Job: a fixed pivot standing out from an instrument's side wall. A door arm turns on it, and the same piece elsewhere runs in the arm's curved slot as the door's end stop.

Datum: the wall's outer face.
- The wall is 2 mm steel with a 6.2 mm hole; its inner side is reachable during assembly.
- The arm is 3 mm steel, its near face 22 mm out. It has a 6.05 mm pivot hole or a 6.5 mm wide slot.
- The arm must come off for service and must not drift along the pivot by more than 1 mm.
- The outer cover's inner face is 34 mm out.
- Load: up to 250 N sideways at the arm, when someone pulls 50 N on the door past its stop.
- The door moves a few times a day; no greasing.

We need 1,200 a year.

Everything here is round about one axis, so it is turned from bar. Stainless 303 cuts freely and needs no plating on the bearing surface.

The load acts 23.5 mm from the wall, which makes 250 × 23.5 = 5.9 N·m. A body 22 mm across bears on the wall 11 mm from the axis, so the M6 end is pulled with about 530 N. At its 4.6 mm relief that is 32 MPa.

The body is 21.7 mm long and stops 0.3 mm short of the arm. A 6 mm journal, 3.6 mm long, carries the arm, and a groove beyond it takes a 5 mm E-clip. The arm then floats 0.6 mm and comes off without undoing the stud.

A 3.3 mm cross hole through the body takes a bar while the nut is tightened. The threaded end is 8 mm long with its relief. Behind the wall and a 1.6 mm washer it leaves 4.4 mm, which fills a thin M6 nut 3.2 mm high. The door's movement can work the nut loose, so it wants thread lock.

The part in OpenSCAD (millimetres):

```openscad
// Door stud.

$fn = 96;

JOURNAL = 6;
STUD_THREAD = 8;
DOOR_STUD = [22, 21.7, 3.6];  // across, body, journal
eps = 0.01;

// A profile of [diameter, z], revolved about z.
module turned(profile) {
    rotate_extrude()
        polygon([for (p = profile) [p[0] / 2, p[1]]]);
}

// M6 end with its relief, body, journal, groove for a DIN 6799 5 clip.
function stud_profile(across, body, journal) =
    let (groove = body + journal)
    [
        [0, -STUD_THREAD], [4.6, -STUD_THREAD], [6, 0.7 - STUD_THREAD],
        [6, -2], [4.6, -2], [4.6, 0],
        [across, 0], [across, body], [JOURNAL, body],
        [JOURNAL, groove], [5, groove], [5, groove + 0.75], [JOURNAL, groove + 0.75],
        [JOURNAL, groove + 2], [5, groove + 2.5], [0, groove + 2.5]
    ];

module stud(across, body, journal) {
    difference() {
        turned(stud_profile(across, body, journal));
        // a bar holds it here while its nut is tightened
        translate([0, 0, body / 2])
            rotate([0, 90, 0])
                cylinder(d = 3.3, h = across + 2 * eps, center = true);
    }
}

stud(DOOR_STUD[0], DOOR_STUD[1], DOOR_STUD[2]);
```
